- Fixed half of a sprayer drone's rotor motor: it carries bearings and stator on the arm's pod. Datum: motor axis, z = 0 on the pod's flat seat, 88 mm across.
- Pod: centring recess 34.1 mm at its floor, 1.8 mm deep; 4.5 mm holes for M4 screws from below, on a 25 mm radius at 45, 135, 225 and 315 degrees; 13 mm lead hole 34.5 mm out at 180 degrees.
- Two 6001 bearings (12 x 28 x 8), lower faces at z = -1.5 and 27.5, with a 21 mm spacer between their outer rings.
- Stator: bore 36 mm, underside at z = 19, coils down to z = 16, 6 mm dowel at 24 mm radius, 0 degrees.
- The magnet ring, 100 mm across, turns above z = 18.5. A cover stands 53 mm from the axis at 180 degrees.
- Loads: 179 N upward through the bearings, 6.4 N m.
- Spray, rain and a hot winding; 2,400 a year.

Both bearings must run true to the stator, so I turn the base from 6061-T6 bar, with the bearing bore and spigot in one chucking. The stator's post is finished from the other end, on an expanding mandrel in that bore, which keeps it true to the bearings. The bore ends in a 1.5 mm lip at the top. Lift pushes the upper bearing against it, so no ring is needed: 179 N over 132 mm2 of shear is 1.4 MPa.

A 34 mm spigot, 1.5 mm long, only centres the base, because the recess is deeper; the wide face bears. The stator slips on a 36 mm post and rests on a shoulder at z = 19.

The mill hollows the rest to a 3 mm floor and a 3.5 mm rim, but leaves a 9 mm pad out to 30 mm radius for the M4 threads and the dowel. Six arc slots pierce the floor at 46 mm radius, just outside the pod's seat. They let cooling air in and water out. Three grooves run round the rim. At 103 mm across, the base clears the cover by 1.5 mm. Anodising protects it from spray.

The model, in build123d:

```python
"""Motor base."""

import math
from build123d import *

ARM_ANGLES = (225, 315, 45, 135)  # of the four M4 screws, round the motor axis
LEAD_IN = 0.5
PHASE_HOLE_X = -34.5
PHASE_HOLE_D = 13
BASE_D, BASE_H, BASE_FLOOR, BASE_RIM = 103, 18, 3, 3.5
BASE_GROOVES, GROOVE_W, GROOVE_DEPTH = (3, 7, 11), 1.5, 1.5
BASE_PAD_D, BASE_PAD_H, BASE_SCREW_R = 60, 9, 25
INLET_R, INLET_W, INLET_ARC, INLETS = 46.25, 3, 30, (-128, -84, -40, 40, 84, 128)  # let cooling air in and water out
SPIGOT_D, SPIGOT_H = 34, 1.5
POST_D, POST_H, POST_LIP, POST_STEP_D, POST_HOLE = 36, 37, 1.5, 40, 24.5
BEARING_D = 28
STATOR_Z = 19
DOWEL_D = 6
DOWEL_R = 24
PRESS = 0.02
STATOR_PLAY = 0.04
BASE = (Align.CENTER, Align.CENTER, Align.MIN)
UP = (0, 0, 1)


def tan(degrees):
    return math.tan(math.radians(degrees))


def polar(r, degrees):
    return r * math.cos(math.radians(degrees)), r * math.sin(math.radians(degrees))


def outline(points, plane=Plane.XY):
    """A face through corners (x, y), or (x, y, radius) where they are rounded."""
    with BuildSketch(plane) as face:
        Polygon(*(p[:2] for p in points), align=None)
        for x, y, *radius in points:
            if radius:
                fillet(face.vertices().sort_by_distance((x, y, 0))[0], radius[0])
    return face.sketch


def turned(profile, mode=Mode.ADD):
    """Revolves corners (r, z) about z."""
    revolve(outline(profile, Plane.XZ), Axis.Z, mode=mode)


def peg(at, along, d, length, draft=0, mode=Mode.ADD):
    """A round boss from a point; draft narrows it toward its end."""
    with Locations(Plane(at, z_dir=along)):
        if draft:
            Cone(d / 2, d / 2 - length * tan(draft), length, align=BASE, mode=mode)
        else:
            Cylinder(d / 2, length, align=BASE, mode=mode)


def hole(at, along, d, depth, draft=0):
    peg(at, along, d, depth, draft, Mode.SUBTRACT)


BASE_SCREWS = [polar(BASE_SCREW_R, angle) for angle in ARM_ANGLES]
BASE_OUTSIDE = [(SPIGOT_D / 2 - 0.3, -SPIGOT_H), (SPIGOT_D / 2, 0.3 - SPIGOT_H), (SPIGOT_D / 2, 0), (BASE_D / 2 - 1, 0), (BASE_D / 2, 1), (BASE_D / 2, BASE_H - 2.5),
                (BASE_D / 2 - 1.5, BASE_H), (POST_STEP_D / 2, BASE_H), (POST_STEP_D / 2, STATOR_Z), ((POST_D - STATOR_PLAY) / 2, STATOR_Z),
                ((POST_D - STATOR_PLAY) / 2, POST_H - 1), (POST_D / 2 - LEAD_IN, POST_H)]
BASE_INSIDE = [(POST_HOLE / 2, POST_H), (POST_HOLE / 2, POST_H - POST_LIP), ((BEARING_D - PRESS) / 2, POST_H - POST_LIP), ((BEARING_D - PRESS) / 2, 0.3 - SPIGOT_H),
               (BEARING_D / 2 + 0.3, -SPIGOT_H)]

with BuildPart() as base:
    turned([*BASE_OUTSIDE, *BASE_INSIDE])
    with BuildSketch(Plane.XY.offset(BASE_PAD_H)):
        Circle(BASE_D / 2 - BASE_RIM)
        Circle(POST_STEP_D / 2, mode=Mode.SUBTRACT)
    extrude(amount=BASE_H - BASE_PAD_H, mode=Mode.SUBTRACT)
    with BuildSketch(Plane.XY.offset(BASE_FLOOR)):
        Circle(BASE_D / 2 - BASE_RIM)
        Circle(BASE_PAD_D / 2, mode=Mode.SUBTRACT)
    extrude(amount=BASE_PAD_H - BASE_FLOOR, mode=Mode.SUBTRACT)
    for z in BASE_GROOVES:
        turned([(BASE_D / 2 - GROOVE_DEPTH, z), (BASE_D, z), (BASE_D, z + GROOVE_W), (BASE_D / 2 - GROOVE_DEPTH, z + GROOVE_W)], Mode.SUBTRACT)
    with BuildSketch():
        for angle in INLETS:
            SlotArc(CenterArc((0, 0), INLET_R, angle - INLET_ARC / 2, INLET_ARC, mode=Mode.PRIVATE), INLET_W)
    extrude(amount=BASE_FLOOR, mode=Mode.SUBTRACT)
    for x, y in BASE_SCREWS:
        hole((x, y, 0), UP, 4, BASE_PAD_H)
    hole((PHASE_HOLE_X, 0, 0), UP, PHASE_HOLE_D, BASE_PAD_H)
    hole((DOWEL_R, 0, 0), UP, DOWEL_D - PRESS, BASE_PAD_H)

result = base.part
```
